A belt drive hangs from a top plate on two posts, and slides under them when the belt is tensioned. Design the post.

Datum: the drive's sliding face, at the middle of the post; x is the sliding direction, y points away from the drive, in mm. The top plate is 41.5 up. Its M5 threads, 8.8 deep, are at x ±7.7, y −15. The drive's M5 clamp screws come from below at x ±7.7, y 0, and reach about 11 in. The belt pulls each post with up to 295 N along x, 11.5 up. It also runs past on the drive's side, as near as 8.5 to the post's middle, between 3 and 20 up. From 22 up, the room is free to y −23, where a bolt's head hangs under the top plate. The drive may not shift under load. Dry air; 120 a year.

Since the upper screws sit 15 mm to one side of the lower ones, the post becomes an L: an upright leg with a foot that reaches over the belt. The leg is 12.7 mm thick, which leaves over 2 mm to the belt, and 25.4 mm wide along the pull, where stiffness counts. Under the foot the bending is 295 N × 21.5 mm = 6.3 N m, or under 5 MPa, so the post hardly gives.

The foot is 8.5 mm thick. An M5 × 16 screw then enters the top plate by 7.5 mm and stops short of the 8.8 mm thread's end. Two 5.5 mm holes take these screws; the leg has two M5 threads, 13 mm deep, for the clamp screws.

I mill it from 25.4 × 28.575 mm flat bar of 6061-T6. Both outer widths are the bar's own, so only the step, the ends and the holes need cutting.

The model, in build123d:

```python
"""Short post."""

import math
from build123d import *

PITCH = {3: 0.5, 4: 0.7, 5: 0.8, 6: 1.0, 8: 1.25}
TAP_DRILL = {3: 2.5, 4: 3.3, 5: 4.2, 6: 5.0, 8: 6.8}
CLEAR = {3: 3.4, 4: 4.5, 5: 5.5, 6: 6.6, 8: 9.0}
TAP_RUN_OUT = 3  # pitches drilled past a blind thread
DRILL_POINT = 118
BOX_H = 250
TOP_T = 12
TOP_Z = BOX_H - TOP_T
HANG_FOOT_T = 8.5
OUTER_FOOT = 214
INNER_FOOT = 179
HUB_Z = INNER_FOOT - 1
PULLEY_W = 18
PULLEY_RECESS = 3
PULLEY_WEB = PULLEY_W - PULLEY_RECESS
PULLEY_Z = (OUTER_FOOT - PULLEY_WEB, HUB_Z - PULLEY_WEB)  # the teeth's lower ends: outer shaft, inner shaft
OUTPUT_FACE = 4
PULLEY_FLANGE_T = 5.5
TEETH_Z = OUTPUT_FACE + PULLEY_FLANGE_T
DRIVE_Z = tuple(z - TEETH_Z for z in PULLEY_Z)  # the reducers' mounting faces
BRACKET_T = 7
POST_W = 25.4
POST_T = 12.7
POST_FOOT_W = 28.575
POST_HOLE_X, POST_FOOT_HOLE_Y, POST_TAP = (-7.7, 7.7), -15, 13  # from the middle of a post's leg
POST_L = tuple(TOP_Z - z - BRACKET_T for z in DRIVE_Z)
DOWN = (0, 0, -1)
STANDING = (Align.CENTER, Align.CENTER, Align.MIN)


def facing(point, way):
    """A place at the point whose z axis looks along the way."""
    return Location(Plane(origin=point, z_dir=way))


def contour(corners, foot=0):
    """The (radius, z) points of a turned outline. A corner is (diameter, z) or (diameter, z, chamfer)."""
    plain = [(c[0] / 2, c[1] - foot) for c in corners]
    points = []
    for k, (corner, here) in enumerate(zip(corners, plain)):
        if len(corner) == 2:
            points.append(here)
            continue
        for other in (plain[k - 1], plain[(k + 1) % len(plain)]):
            share = corner[2] / math.dist(here, other)
            points.append(tuple(a + (b - a) * share for a, b in zip(here, other)))
    return points


def half_section(corners, foot=0):
    """The sketch that a turned piece is revolved from."""
    return Plane.XZ * Face(Wire.make_polygon(contour(corners, foot)))


def point_length(d):
    return d / 2 / math.tan(math.radians(DRILL_POINT / 2))


def drilled_depth(size, depth):
    return depth + TAP_RUN_OUT * PITCH[size]


class BlindHole(BasePartObject):
    """A tapped or reamed hole of diameter d, over a deeper core hole that ends in the drill's point, or flat."""

    def __init__(self, d, depth, core, core_depth, flat=False):
        corners = [(0, 0), (d, 0), (d, -depth), (core, -depth), (core, -core_depth), (0, -core_depth - (0 if flat else point_length(core)))]
        super().__init__(Solid.revolve(half_section(list(dict.fromkeys(corners))), 360, Axis.Z), mode=Mode.SUBTRACT)


class TappedHole(BlindHole):
    def __init__(self, size, depth):
        super().__init__(size, depth, TAP_DRILL[size], drilled_depth(size, depth))


length = POST_L[0]

with BuildPart() as post:
    Box(POST_W, POST_T, length, align=STANDING)
    with Locations((0, POST_T / 2, length)):
        Box(POST_W, POST_FOOT_W, HANG_FOOT_T, align=(Align.CENTER, Align.MAX, Align.MAX))
    with Locations(*[(x, POST_FOOT_HOLE_Y) for x in POST_HOLE_X]):
        Hole(CLEAR[5] / 2)
    with Locations(*[facing((x, 0, 0), DOWN) for x in POST_HOLE_X]):
        TappedHole(5, POST_TAP)

result = post.part
```
